A child holds the launcher of a spinning top by this part, in a fist 55 mm wide. It is glued into a wooden block: taking the block's side face as datum, a 9 mm socket runs 9.5 mm deep and then opens into a window where a cord spins, so nothing may stick out there. Outside, it may reach 75 mm from the face, and a spinning disc turns about 25 mm below its axis, so fingers need room. The joint should hold 90 N, pulled straight out or sideways anywhere along the grip. Yearly need: 20,000.

Beech dowel of 9.5 mm is nearly finished as bought and leaves about 20 mm for fingers above the disc. The free length is 63 mm, for a 55 mm fist, and the end is domed with a 3.5 mm radius.

On the lathe one end is cut down to a tenon 8.9 mm across and 9.5 mm long. The 0.6 mm taken off cleans up oval dowel and leaves 0.1 mm for glue. It also forms a small shoulder that stops the tenon flush with the window. A 0.3 mm chamfer leads it in, and the tenon stays free of varnish.

Pulled straight, 90 N makes 0.34 MPa in the glue. Sideways at mid-grip it makes 90 x 36.25 = 3.3 N m, against an estimated 3.7 N m that the joint bears. At the very end it holds only about 55 N, so the sideways target is missed there; the socket allows no longer tenon. The block must change: with its side wall on the handle's side, and the tenon, 18 mm long instead of 9.5 mm, the joint bears 3.7 x 18 / 9.5 = 7.0 N m even if strength grows only in step with length, against 90 x 72 = 6.5 N m. The tenon's wood then sees 82 MPa at the shoulder; straight-grained beech breaks at about 110 MPa.

The model, in FreeCAD:

```python
"""Handle. Z = 0 is the tenon's end in the window; the block's side face is at Z = 9.5 mm, and the grip runs on from there."""

import FreeCAD as App
import Part
from FreeCAD import Vector

GLUE_PLAY = 0.1  # off each glued shaft
BREAK = 0.3  # broken edges and lead-ins
BLOCK_W = 34
WINDOW_W = 15
SOCKET_D = 9  # for the handle, right through the side wall
HANDLE_D = 9.5
HANDLE_FREE = 63
HANDLE_END_R = 3.5
TENON_L = (BLOCK_W - WINDOW_W) / 2  # the whole wall: it ends flush in the window

tenon = Part.makeCylinder((SOCKET_D - GLUE_PLAY) / 2, TENON_L)
tenon_end = [e for e in tenon.Edges if e.CenterOfMass.z < 0.01]
tenon = tenon.makeChamfer(BREAK, tenon_end)

grip = Part.makeCylinder(HANDLE_D / 2, HANDLE_FREE, Vector(0, 0, TENON_L))
grip_end = [e for e in grip.Edges if e.CenterOfMass.z > TENON_L + HANDLE_FREE - 0.01]
grip = grip.makeFillet(HANDLE_END_R, grip_end)

handle = tenon.fuse(grip)

result = handle
Part.show(result)
```
